- Turns in a drone motor at up to 31,000 rpm and carries rotor bell and propeller.
- Heights count from the arm's top face.
- Two bearings of 4 mm bore, with outer faces at 2.3 and 15.5 mm. The shaft must slide into them for repair.
- Below, an M2.5 x 4 screw and a 0.5 mm washer hold it in; they must not preload the balls.
- Bell: aluminium, hole 5.2 mm, from 18.5 to 22 mm. It must stay tight when hot.
- Propeller on top of the bell: 5 mm bore, hub 6.5 mm high, then an M5 nut 6.5 mm high.
- Loads: 15 N pull, 0.2 N m, and side blows on the tip in crashes. A bent shaft grounds the craft.
- 1,200 a year.

Side blows decide the material: the 4 mm bearing bore caps the diameter, so strength has to come from the steel. The shaft is turned from 420 stainless, hardened and ground. At 800 MPa the journal yields at 6.25 mm³ x 800 = 5 N m, which is about 230 N on the tip, 21.5 mm above the middle of the upper bearing.

The journal is 3.994 mm, a sliding fit. It ends 0.1 mm below the lower bearing, so the end screw tightens the washer on the shaft and not on the balls.

A step of 5.4 mm rests on the upper bearing's inner ring only. Above it a 7 mm collar carries the bell. The seat is 5.23 mm, a 0.03 mm press, and the propeller nut also clamps hub and bell down on the collar, so the press does not work alone.

The top is 4.97 mm for the 5 mm bore and ends level with the nut. A 2.5 mm hole, 12 mm deep, saves almost half a gram.

CAD program (CadQuery, mm):

```python
"""Shaft."""

import cadquery as cq

TUBE_TOP = 15.5
BEARING_BORE = 4
BEARING_W = 4
JOURNAL_PLAY = 0.006
JOURNAL_D = BEARING_BORE - JOURNAL_PLAY  # the shaft slides in, g5
BEARING_ZS = (2.3, TUBE_TOP - BEARING_W)
END_FLOAT = 0.1  # the end screw tightens on the shaft, never on the balls
SHAFT_END = BEARING_ZS[0] - END_FLOAT
BELL_ROOF = 18.5
BELL_TOP = 22
SEAT_D, SEAT_PRESS, COLLAR_D, COLLAR_Z, STEP_D = 5.2, 0.03, 7, 17, 5.4
PROP_SHAFT_D = 5
PROP_PLAY = 0.03
SHAFT_TOP = 35
SHAFT_HOLE_D, SHAFT_HOLE_L, END_SCREW_D, END_THREAD_L = 2.5, 12, 2.5, 5
LEAD_IN = 0.3
END_TAP_DRILL = 2.05


def section(*points):
    """The half section (radius, z) of a round piece."""
    return cq.Workplane("XZ").polyline(points).close()


journal, seat, prop, c, end = JOURNAL_D / 2, (SEAT_D + SEAT_PRESS) / 2, (PROP_SHAFT_D - PROP_PLAY) / 2, LEAD_IN, SHAFT_END
shaft = (
    section((0, end), (journal - c / 2, end), (journal, end + c), (journal, TUBE_TOP), (STEP_D / 2, TUBE_TOP), (STEP_D / 2, COLLAR_Z - 0.8), (COLLAR_D / 2, COLLAR_Z),
            (COLLAR_D / 2, BELL_ROOF), (seat, BELL_ROOF), (seat, BELL_TOP - 0.6), (prop, BELL_TOP - 0.1), (prop, SHAFT_TOP - 0.5), (prop - 0.5, SHAFT_TOP), (0, SHAFT_TOP))
    .revolve(360, (0, 0, 0), (0, 1, 0))
    .faces(">Z").workplane(origin=(0, 0, SHAFT_TOP))
    .hole(SHAFT_HOLE_D, SHAFT_HOLE_L)
    .faces("<Z").workplane(origin=(0, 0, end))
    .hole(END_SCREW_D, END_THREAD_L)
    .faces("<Z").workplane(origin=(0, 0, end))
    .hole(END_TAP_DRILL, END_THREAD_L + 2)
)

result = shaft
```
